Three status lamps on a power module have to be seen from across an equipment aisle, through one window in the front panel. Design the piece that fills the window and brings the light forward.

From the window's centre, on the panel's front face:
- window 47.2 × 5.8 mm, through a panel 2.5 mm thick;
- lamp board parallel to the panel, its front 8.2 mm behind the face, 66 × 11 mm;
- surface-mounted LEDs on the board at x −16, 0 and 16 mm;
- the board is screwed to 4.8 mm bosses at x ±29 mm, which limit the width behind the panel.

It goes in from behind, before the board, and needs no fixing of its own if you can avoid it. Fingers may press on it. Flame class V-0, air up to 45 °C, 50,000 a year.

Clear polycarbonate, V0 grade, moulded in a tool that is polished except at the front face: it carries light and survives a pressing finger.

The face is 46.9 × 5.5 mm, 0.15 mm clear of the window on each side, and sits 0.1 mm below the panel's surface. Behind the panel a flange of 50.2 × 8.2 × 1.2 mm is larger than the window, so the lens can't come out forwards. Its ends stay 1.5 mm clear of the bosses.

Two round feet, 2.4 mm across at the root, run from the flange back to the lamp board. Once the board is screwed down, the lens is trapped between board and panel, without glue or clips.

In front of each LED a light pipe widens from 3 × 2.4 mm to 11 × 3 mm at the flange. The flare doesn't spread the light, though: its sides lean 53° from the axis, and light that enters polycarbonate through a flat end stays within 39° of it. Between polished faces each lamp shows as a small bright point. To make it a broad patch, the front face must be moulded finely matt, with the pipes left polished. The pipes stop 1.5 mm short of the board to leave room for the LEDs.

CAD program (FreeCAD, mm):

```python
"""Lens, about the window's centre: y runs to the rear, z up, and y = 0 lies 0.2 mm behind the panel's front face."""

import math

import FreeCAD as App
import Part
from FreeCAD import Vector

DRAFT = 1
SIDES = (-1, 1)
SKIN_Y = 2.3
BAND_Y = -0.2
LENS_W = 47.2
LENS_H = 5.8
LENS_FLANGE = 1.2
LAMP_XS = (-16, 0, 16)
LAMP_Y = 8

X_AXIS = Vector(1, 0, 0)
Y_AXIS = Vector(0, 1, 0)
Z_AXIS = Vector(0, 0, 1)


def block(x, z, w, h, y0, y1, r):
    """A moulded block that narrows from y0 to y1."""
    depth = abs(y1 - y0)
    inset = depth * math.tan(math.radians(DRAFT))
    a, b = w / 2, h / 2
    cx, cz = a - r, b - r  # centres of the corner rounds

    wide = Part.makeWedge(
        -a, 0, -cz, -cz, -a + inset, a, depth, cz, cz, a - inset
    )
    tall = Part.makeWedge(
        -cx, 0, -b, -b + inset, -cx, cx, depth, b, b - inset, cx
    )
    # a quarter cone along y, towards +x and -z
    corner = Part.makeCone(r, r - inset, depth, Vector(), Z_AXIS, 90)
    corner = corner.rotated(Vector(), X_AXIS, -90)
    corners = [
        corner.rotated(Vector(), Y_AXIS, turn).translated(Vector(sx * cx, 0, sz * cz))
        for turn, sx, sz in ((0, 1, -1), (90, -1, -1), (180, -1, 1), (270, 1, 1))
    ]
    solid = wide.multiFuse([tall] + corners).removeSplitter()
    if y1 < y0:
        solid = solid.rotated(Vector(), Z_AXIS, 180)
    return solid.translated(Vector(x, y0, z))


def rectangle(x, y, w, h):
    """An upright rectangular wire at depth y, centred on x."""
    return Part.makePolygon([
        Vector(x - w / 2, y, -h / 2),
        Vector(x + w / 2, y, -h / 2),
        Vector(x + w / 2, y, h / 2),
        Vector(x - w / 2, y, h / 2),
        Vector(x - w / 2, y, -h / 2),
    ])


back = SKIN_Y + LENS_FLANGE
lens = block(0, 0, LENS_W - 0.3, LENS_H - 0.3, SKIN_Y, BAND_Y + 0.1, r=0.3)
lens = lens.fuse(block(0, 0, LENS_W + 3, LENS_H + 2.4, SKIN_Y, back, r=0.5))
for x in LAMP_XS:  # light pipes
    pipe = Part.makeLoft(
        [rectangle(x, back, 11, 3), rectangle(x, LAMP_Y - 1.5, 3, 2.4)], True, True
    )
    lens = lens.fuse(pipe)
for side in SIDES:  # feet on the lamp board
    length = LAMP_Y - back
    foot = Part.makeCone(
        2.4 / 2,
        2.4 / 2 - length * math.tan(math.radians(DRAFT)),
        length,
        Vector(side * (LENS_W / 2 - 0.3), back, 0),
        Y_AXIS,
    )
    lens = lens.fuse(foot)

result = lens.removeSplitter()
Part.show(result)
```
